- One of the two parallel bars under a lane of steel gearbox carriers. The carriers rest on plastic strips on top of the bars and hang between them.
- Lengths run from the front end. Cross tubes 50 mm wide carry the bar at 25, 405, 815, 1,355, 1,805 and 2,255 mm.
- Two strips, 15 mm thick, follow each other on top, each taking 1,140 mm. M5 screws hold each one at 30, 570 and 1,110 mm from its start and reach 7 mm into the bar.
- The lane's middle is 62 mm from the bar's. A carrier's body there is 86 mm across, and its shaft ends 70 mm below the strips' top. It must clear the cross tubes.
- Load: 7 kg a carrier, shared by two bars, every 170 mm.
- 144 a year.

The hanging shaft sets the height. It needs 70 mm under the strips' top; a 60 mm bar and a 15 mm strip give 75, so it passes 5 mm above the cross tubes.

Load hardly matters. A full lane puts about 0.2 N/mm on the bar, and over the longest span of 540 mm it sags a few thousandths of a millimetre. A tube would be lighter, but its wall would give the M5 screws only a few turns. Solid S235 flat takes 9 mm of full thread. The price is about 27 kg a bar.

At 25 mm wide, the bar stands 6.5 mm clear of the carrier's body. It is sawn to 2,280 mm, drilled and tapped at six places, then welded to the cross tubes and painted.

The model, in CadQuery:

```python
"""Long rail."""

import cadquery as cq

PITCH = {3: 0.5, 4: 0.7, 5: 0.8, 6: 1, 8: 1.25, 16: 2}
CORE = {3: 2.5, 4: 3.3, 5: 4.2, 6: 5, 8: 6.8, 16: 14}
RAIL_W = 25
RAIL_H = 60
STRIP_L = 1140
STRIP_END = 30


def tapped(body, points, m, depth):
    """Blind tapped holes into the workplane of the body."""
    return (
        body.pushPoints(points)
        .hole(m, depth)
        .pushPoints(points)
        .hole(CORE[m], depth + 3 * PITCH[m])
    )


def strip_screws(length):
    return STRIP_END, length / 2, length - STRIP_END


first = STRIP_L

rail = (
    cq.Workplane("XY")
    .box(RAIL_W, first + STRIP_L, RAIL_H, centered=(True, False, False))
    .faces(">Z")
    .workplane(origin=(0, 0, RAIL_H))
)
rail = tapped(rail, [(0, y) for y in (*strip_screws(first), *(first + y for y in strip_screws(STRIP_L)))], 5, 9)

result = rail
```
